Behind the steel front ring of an inspection camera lies a 12 V LED board, and something must keep its solder and tracks off the steel while its light and 1.5 W of heat get out forward. From the lens axis, the board is a 56.4 mm disc cut to 38.4 mm width, held by M2 screws at (±16.5, 0). The lens needs 26 mm clear. Four main LEDs sit at (±13.2, ±18.8), eight small ones at (±17.8, ±12.9) and (±6.1, ±21.1), and two 3.3 mm laser modules with soldered feet at (0, ±25). The room is dry and gas-filled, and 100 are needed a year.

A flat insulating sheet does it, thick enough to stand over the solder and thin enough to pass heat. At 1 mm, PET with about 1,100 mm² of contact adds 1.5 × 0.001 / (0.2 × 0.0011) = 7 K, which the LEDs can bear. 

The outline follows the board, and the board's own M2 screws clamp it through 2.2 mm holes. The main LEDs get 6 mm holes.

Small LEDs and lasers get slots, 3.8 and 5.6 mm wide, that run out through the rim. A closed hole round a laser would leave a web of only 0.4 mm, and the outermost small LEDs lie so near the edge that a hole would break through. Laser cutting makes the whole outline in one pass, without tooling.

CAD program (CadQuery, mm):

```python
"""LED spacer. Insulates the LED board's tracks, pads and solder from the steel bezel."""

import math
import cadquery as cq

SIDES = (1, -1)


def polar(radius, angle, centre=(0, 0)):
    return centre[0] + radius * math.cos(math.radians(angle)), centre[1] + radius * math.sin(math.radians(angle))


def corners(a, b):
    return [(i * a, j * b) for i in SIDES for j in SIDES]


POD_ROOM_R = 28.5
POD_ROOM_X = 19.5
LASERS = [(0, s * 25) for s in SIDES]
MAIN_LEDS = corners(*polar(23, 55))
SIDE_LEDS = [p for a in (36, 74) for p in corners(*polar(22, a))]
LED_SPACER = 1
LED_BOARD_SCREWS = [(s * 16.5, 0) for s in SIDES]


def flatted(radius, half, thickness):
    flats = cq.Workplane("XY").rect(2 * half, 3 * radius).extrude(thickness)
    return cq.Workplane("XY").circle(radius).extrude(thickness).intersect(flats)


spacer = (
    flatted(POD_ROOM_R - 0.3, POD_ROOM_X - 0.3, LED_SPACER)
    .edges("|Z")
    .fillet(4.5)
    .faces(">Z")
    .workplane(origin=(0, 0, 0))
    .hole(2 * 13)
    .pushPoints(LED_BOARD_SCREWS)
    .hole(2.2)
    .pushPoints(MAIN_LEDS)
    .hole(2 * 3)
)

for places, width in ((SIDE_LEDS, 3.8), (LASERS, 5.6)):
    for x, y in places:
        length = 0.4 * math.hypot(x, y) + width
        slot = (
            cq.Workplane("XY")
            .center(1.2 * x, 1.2 * y)
            .slot2D(length, width, math.degrees(math.atan2(y, x)))
            .extrude(LED_SPACER)
        )
        spacer = spacer.cut(slot)

result = spacer
```
